In a drone's camera gimbal, this link joins the roll motor to the pitch motor. Origin: camera centre; x aft, y right, z up. The camera, 36 x 42 x 44 mm (x, y, z) with 5 mm corners, weighs 0.1 kg and turns ±90° about y. The pitch motor, 26 mm across, presents its fixed face at y = 33, with three M2 threads on a 16 mm circle, one straight down. The roll motor's turning face is at x = 33 on an axis at y = 2.8, with three M2 threads on a 14 mm circle, one level toward -y. Roll is ±30°. Stops must act 5° beyond both ranges, against lugs at radius 14 to 18 mm. The roll lugs begin 44° either side of straight down and end at x = 34. The camera's begin 104° either side of aft, between y = 21 and 24. Three 1.2 mm leads pass from the roll shaft to the pitch shaft. Sixty a year.

A 0.1 kg camera does not need a fork. One L-shaped arm, 5 mm thick and 22 mm high, carries about 1 N at 33 mm, which is under 1 MPa at its slotted section.

The camera's corners sweep a radius of √(13² + 17²) + 5 = 26.4 mm. I put the back leg's inner face at x = 28, which leaves 1.6 mm. The screw heads must therefore be sunk: each M2 hole grips 3 mm and hides its 2 mm head.

A 26 mm disc backs each motor, with a 6 mm hole for the leads. A slot 4 mm high in the back leg leads the wires from the roll axis toward the arm, and the outside bend has a 17 mm radius.

Two stop fingers, each 18° wide, stand at radius 14 to 18 mm. One points down behind the back leg; the other lies aft of the pitch motor and reaches to y = 21.8. Each meets its lugs 5° past the range.

Fingers, sunk seats and slot come in one piece from sintered PA12.

The part in FreeCAD (millimetres):

```python
"""Yoke."""

import math
import FreeCAD as App
import Part
from FreeCAD import Vector

FORE = Vector(-1, 0, 0)
AFT = Vector(1, 0, 0)
M2_CLEAR = 2.4
M2_HEAD_ROOM = 4.4
GIMBAL_X = -257
ROLL_Y = 2.8  # the roll axis runs through the centre of mass of camera, pitch motor and yoke
STOP_RADII = (14, 18)
FINGER_ANGLE = 9
STOP_L = 3
CAMERA_W = 42
GIMBAL_MOTOR_D, GIMBAL_MOTOR_L, GIMBAL_BORE, STATOR_PCD, ROTOR_PCD, M2_GRIP = 26, 12, 4, 16, 14, 3
STATOR_ANGLES, ROTOR_ANGLES = (30, 150, 270), (60, 180, 300)
YOKE_T, YOKE_H, YOKE_BACK, YOKE_BEND_R = 5, 22, 28, 12
YOKE_ARM = CAMERA_W / 2 + GIMBAL_MOTOR_L
MOUNT_X = GIMBAL_X + YOKE_BACK + YOKE_T + GIMBAL_MOTOR_L


def on_circle(diameter, angles):
    return [Vector(diameter / 2 * math.cos(math.radians(a)), diameter / 2 * math.sin(math.radians(a)), 0) for a in angles]


def pin(start, way, diameter, length):
    """A round boss from a point along a direction."""
    return Part.makeCylinder(diameter / 2, length, start, way)


def profile(*curves):
    return Part.Face(Part.Wire([c.toShape() for c in curves]))


def sector(inner_r, outer_r, start, end):
    """A part of a ring, between two angles."""
    angles = (start, (start + end) / 2, end)
    a, b, c = on_circle(2 * inner_r, angles)
    d, e, f = on_circle(2 * outer_r, angles)
    return profile(Part.LineSegment(a, d), Part.Arc(d, e, f), Part.LineSegment(f, c), Part.Arc(c, b, a))


ROLL_STATOR = App.Placement(Vector(MOUNT_X - GIMBAL_X, ROLL_Y, 0),
                            App.Rotation(Vector(0, -1, 0), Vector(0, 0, 1), FORE, "ZXY"))
PITCH_STATOR = App.Placement(Vector(0, YOKE_ARM, 0),
                             App.Rotation(AFT, Vector(0, 0, 1), Vector(0, -1, 0), "ZXY"))


def offset(plane, distance):
    return plane * App.Placement(Vector(0, 0, distance), App.Rotation())


def normal(plane):
    return plane.Rotation.multVec(Vector(0, 0, 1))


def motor_screws(stator, rotor):
    """The seats of a gimbal motor's three screws, on its stator's or its rotor's side, and the way their heads face."""
    face = offset(stator, GIMBAL_MOTOR_L + M2_GRIP if rotor else -M2_GRIP)
    points = on_circle(ROTOR_PCD, [a + 180 for a in ROTOR_ANGLES]) if rotor else on_circle(STATOR_PCD, STATOR_ANGLES)
    return [(face.multVec(p), normal(stator) * (1 if rotor else -1)) for p in points]


def motor_holes(stator, rotor):
    holes = []
    for seat, way in motor_screws(stator, rotor):
        holes.append(pin(seat, way * -1, M2_CLEAR, M2_GRIP))
        holes.append(pin(seat, way, M2_HEAD_ROOM, 2))
    start = offset(stator, GIMBAL_MOTOR_L).Base if rotor else stator.Base
    holes.append(pin(start, normal(stator) * (1 if rotor else -1), GIMBAL_BORE + 2, YOKE_T))
    return holes


def make_yoke():
    # the bent strap, from the roll motor's back to the pitch motor's arm
    z = -YOKE_H / 2
    outer_x, outer_y = YOKE_BACK + YOKE_T, YOKE_ARM + YOKE_T
    bend_x, bend_y = YOKE_BACK - YOKE_BEND_R, YOKE_ARM - YOKE_BEND_R
    outer_mid = (YOKE_BEND_R + YOKE_T) * math.sqrt(0.5)
    inner_mid = YOKE_BEND_R * math.sqrt(0.5)
    strap = profile(
        Part.LineSegment(Vector(YOKE_BACK, 0, z), Vector(outer_x, 0, z)),
        Part.LineSegment(Vector(outer_x, 0, z), Vector(outer_x, bend_y, z)),
        Part.Arc(Vector(outer_x, bend_y, z), Vector(bend_x + outer_mid, bend_y + outer_mid, z), Vector(bend_x, outer_y, z)),
        Part.LineSegment(Vector(bend_x, outer_y, z), Vector(0, outer_y, z)),
        Part.LineSegment(Vector(0, outer_y, z), Vector(0, YOKE_ARM, z)),
        Part.LineSegment(Vector(0, YOKE_ARM, z), Vector(bend_x, YOKE_ARM, z)),
        Part.Arc(Vector(bend_x, YOKE_ARM, z), Vector(bend_x + inner_mid, bend_y + inner_mid, z), Vector(YOKE_BACK, bend_y, z)),
        Part.LineSegment(Vector(YOKE_BACK, bend_y, z), Vector(YOKE_BACK, 0, z)),
    )
    yoke = strap.extrude(Vector(0, 0, YOKE_H))

    roll_boss = pin(Vector(YOKE_BACK, ROLL_Y, 0), AFT, GIMBAL_MOTOR_D, YOKE_T)
    pitch_boss = pin(Vector(0, YOKE_ARM, 0), Vector(0, 1, 0), GIMBAL_MOTOR_D, YOKE_T)

    rotor_face = offset(ROLL_STATOR, GIMBAL_MOTOR_L).toMatrix()  # a stop finger under the roll motor, and one behind the pitch motor
    finger_root = sector(GIMBAL_BORE, STOP_RADII[1], -90 - FINGER_ANGLE, -90 + FINGER_ANGLE).transformed(rotor_face)
    roll_finger = sector(*STOP_RADII, -90 - FINGER_ANGLE, -90 + FINGER_ANGLE).transformed(rotor_face)
    pitch_finger = sector(*STOP_RADII, -FINGER_ANGLE, FINGER_ANGLE).transformed(PITCH_STATOR.toMatrix())
    yoke = yoke.multiFuse([
        roll_boss,
        pitch_boss,
        finger_root.extrude(FORE * YOKE_T),
        roll_finger.extrude(AFT * (STOP_L + 1)),
        pitch_finger.extrude(normal(PITCH_STATOR) * (GIMBAL_MOTOR_L - 0.8)),
    ]).removeSplitter()

    yoke = yoke.cut(motor_holes(ROLL_STATOR, True) + motor_holes(PITCH_STATOR, False))

    # way for the three leads
    x, r = YOKE_BACK - 2, 2
    slot = profile(
        Part.LineSegment(Vector(x, ROLL_Y, -r), Vector(x, YOKE_ARM, -r)),
        Part.Arc(Vector(x, YOKE_ARM, -r), Vector(x, YOKE_ARM + r, 0), Vector(x, YOKE_ARM, r)),
        Part.LineSegment(Vector(x, YOKE_ARM, r), Vector(x, ROLL_Y, r)),
        Part.Arc(Vector(x, ROLL_Y, r), Vector(x, ROLL_Y - r, 0), Vector(x, ROLL_Y, -r)),
    )
    return yoke.cut(slot.extrude(AFT * (YOKE_T + 2))).removeSplitter()


result = make_yoke()
Part.show(result)
```
